In the hip joint of a spring-driven walking aid, a cam pushes a roller and this part carries the roller against the main spring. Taking the roller's axis as datum, the roller is 12 mm across and 8 wide, on a 4 mm pin 20 long; the cam comes from the front and the spring, 18 outside and 12 inside, presses from behind with up to 467 N. The part travels 10.5 mm between two 2 mm plates, 18 apart inside, guided by their 8.2 mm slots, which leave room 4.3 ahead of the axis and 9.8 behind it at the ends of travel. Behind that the slots narrow to 6.6, and the spring must not rub on their edges. Nothing may stand beyond the plates' outer faces. Side thrust reaches 290 N; the drive is greased for life and makes 1.8 million strokes. We need 40,000 a year.

Sliding on anodised aluminium with one greasing suits acetal, and the shape suits a mould. The body is a fork with a gap of at least 8.6 mm for the roller. Its nose ends 4 mm ahead of the axis, so the roller stands 2 mm proud to meet the cam.

The cheeks reach through both plates' slots, 21.6 mm overall. They are 8 mm wide at the middle and about 7.8 in the slots after draft, which leaves some 0.4 mm of play. The pin bears on 5.6 mm in each cheek: 467 N over 45 mm² is 10 MPa. Its hole is reamed to 3.94 for a press fit. Pockets in the cheeks' outer sides thin the plastic.

Behind the fork stands a 3 mm flange, 17.7 across its flats. It runs between the plates with 0.15 mm a side, which steadies the slider and keeps the spring's end central, off the slots' edges. A hollow spigot, 11.6 across and 4 long, enters the spring.

CAD program (FreeCAD, mm):

```python
"""Slider. moulded: as it leaves the mould, with the pin's hole small for the reamer."""

import math
import FreeCAD as App
import Part
from FreeCAD import Vector

DRAFT = 1
PLATE_T = 2
PLATE_GAP = 18
FORK_GAP = 8.6
ROLLER_PIN_D = 4
ROLLER_PIN_SEAT = 3.94
GUIDE_W = 8
GUIDE_NOSE = 4
SLIDER_FACE = 9.5
SLIDER_FLANGE = 3
SLIDER_FLATS, SLIDER_CORNERS = PLATE_GAP - 0.3, 22  # the slider's flange, across its flats and its corners
SPIGOT_D = 11.6
SPIGOT_L = 4
PLATE_FACE = PLATE_GAP / 2
PLATE_BACK = PLATE_FACE + PLATE_T


def rounded(points):
    """A closed outline through corners (x, y, radius)."""
    corners, bends = [Vector(x, y, 0) for x, y, radius in points], []
    for k, (x, y, radius) in enumerate(points):
        here = corners[k]
        back, on = (corners[k - 1] - here).normalize(), (corners[(k + 1) % len(points)] - here).normalize()
        half = back.getAngle(on) / 2
        reach = radius / math.tan(half)
        middle = here + (back + on).normalize() * (radius / math.sin(half) - radius)
        bends.append((here + back * reach, middle, here + on * reach, radius))
    edges = []
    for a, b in zip(bends, bends[1:] + bends[:1]):
        if a[3]:
            edges.append(Part.Arc(*a[:3]).toShape())
        if (a[2] - b[0]).Length > 1e-6:
            edges.append(Part.LineSegment(a[2], b[0]).toShape())
    return Part.Wire(edges)


def box_outline(x0, x1, y0, y1, radius, z, inset=0.0):
    x0, x1, y0, y1, radius = x0 + inset, x1 - inset, y0 + inset, y1 - inset, radius - inset
    outline = rounded([(x0, y0, radius), (x1, y0, radius), (x1, y1, radius), (x0, y1, radius)])
    return outline.translated(Vector(0, 0, z))


def fork_gap():
    nose, back, half = -GUIDE_NOSE - 1, SLIDER_FACE - SLIDER_FLANGE, FORK_GAP / 2
    return rounded([(nose, -half - 0.15, 0), (back, -half, 0.5), (back, half, 0.5), (nose, half + 0.15, 0)])


moulded = False

face, back = SLIDER_FACE, SLIDER_FACE - SLIDER_FLANGE

# the guide, widest at mid-height
height = PLATE_BACK - 0.2
inset = height * math.tan(math.radians(DRAFT / 2))
guide = (-GUIDE_NOSE, face, -GUIDE_W / 2, GUIDE_W / 2, 1.2)
slider = Part.makeLoft([box_outline(*guide, -height, inset), box_outline(*guide, 0), box_outline(*guide, height, inset)], True, True)
slider = slider.makeChamfer(0.3, [e for e in slider.Edges if abs(abs(e.CenterOfMass.z) - height) < 1e-3])

gap = Part.Face(fork_gap()).rotated(Vector(0, 0, 0), Vector(1, 0, 0), 90).translated(Vector(0, -GUIDE_W, 0))
slider = slider.cut(gap.extrude(Vector(0, 2 * GUIDE_W, 0)))

# the flange's flats run on the plates beside their slots, and keep the spring off the windows' edges
profile = rounded([(back, 0, 0), (face, 0, 0), (face, SPIGOT_D / 2 - 1.6, 0), (face + SPIGOT_L, SPIGOT_D / 2 - 1.5, 0), (face + SPIGOT_L, SPIGOT_D / 2 - 0.1, 0.6),
                   (face, SPIGOT_D / 2, 0), (face, SLIDER_CORNERS / 2, 0), (back + 0.3, SLIDER_CORNERS / 2, 0)])
flange = Part.Face(profile).revolve(Vector(0, 0, 0), Vector(1, 0, 0), 360)
half = SLIDER_FLATS / 2
narrow = half - half * math.tan(math.radians(DRAFT))
flats = Part.makePolygon([Vector(0, y, z) for y, z in [(half, 0), (narrow, half), (-narrow, half), (-half, 0), (-narrow, -half), (narrow, -half), (half, 0)]])
flange = flange.common(Part.Face(flats).extrude(Vector(face + SPIGOT_L + 1, 0, 0)))
slider = slider.fuse(flange).removeSplitter()

# a pocket from each end, down to the fork's arms
floor = FORK_GAP / 2 + 2
inset = (PLATE_BACK - floor) * math.tan(math.radians(DRAFT))
pocket = (ROLLER_PIN_D / 2 + 1.6, back + 0.4, -2.2, 2.2, 0.8)
for side in (1, -1):
    slider = slider.cut(Part.makeLoft([box_outline(*pocket, side * PLATE_BACK), box_outline(*pocket, side * floor, inset)], True, True))

slider = slider.cut(Part.makeCylinder(ROLLER_PIN_SEAT / 2 - 0.22 * moulded, 2 * PLATE_BACK, Vector(0, 0, -PLATE_BACK)))

result = slider
Part.show(result)
```
